Where a drain camera's push rod passes its length counter, a measuring wheel presses the rod upward with 17 N, and this roller takes that force from above while the rod runs by at up to 0.5 m/s. The rod has a 6 mm polyamide jacket, often wet and gritty, and the roller turns on a fixed 4 mm stainless pin, 10 mm above the rod's centre line, in a slot 8.8 mm wide and 18 mm across. It can't be greased in service, must not mark the jacket, and is needed 400 times a year.

No grease, water and a soft jacket point to acetal running straight on the pin. A ball bearing would need seals against the grit.

The pin's height sets the diameter: 2 × (10 − 3) = 14 mm. At 8 mm wide, the roller has 0.4 mm on each side in its slot, so dirt doesn't jam it at once.

The bore is 4.1 mm, which leaves 0.1 mm of running play. Pressure on the pin is 17 / (4.1 × 8) = 0.5 MPa. The bore slides at 0.5 × 4.1 / 14 = 0.15 m/s. Pressure times speed is then 0.5 × 0.15 = 0.08 MPa·m/s, not far below the 0.1 or so that plain dry acetal bears without a stop. Acetal will do because the runs are short: at full speed, all 59 m of rod pass in 59 / 0.5 = 118 s.

Rim and bore are turned in one chucking, so the roller runs true and doesn't shake the rod on the measuring wheel. The rim has 0.5 mm chamfers, to keep a sharp edge off the jacket, and the bore has 0.3 mm ones.

The part in OpenSCAD (millimetres):

```openscad
// Pinch roller.

$fn = 96;

ROLLER_D = 14;
ROLLER_W = 8;
PINCH_PIN = 4;

BORE_D = PINCH_PIN + 0.1;
BORE_CHAMFER = 0.3;
RIM_CHAMFER = 0.5;

// Half the section of a turned piece, ready to revolve about z.
module half_section() {
    bore = BORE_D / 2;
    rim = ROLLER_D / 2;
    end = ROLLER_W / 2;

    polygon([
        [bore, -end + BORE_CHAMFER],
        [bore + BORE_CHAMFER, -end],
        [rim - RIM_CHAMFER, -end],
        [rim, -end + RIM_CHAMFER],
        [rim, end - RIM_CHAMFER],
        [rim - RIM_CHAMFER, end],
        [bore + BORE_CHAMFER, end],
        [bore, end - BORE_CHAMFER]
    ]);
}

module roller() {
    rotate_extrude() half_section();
}

roller();
```
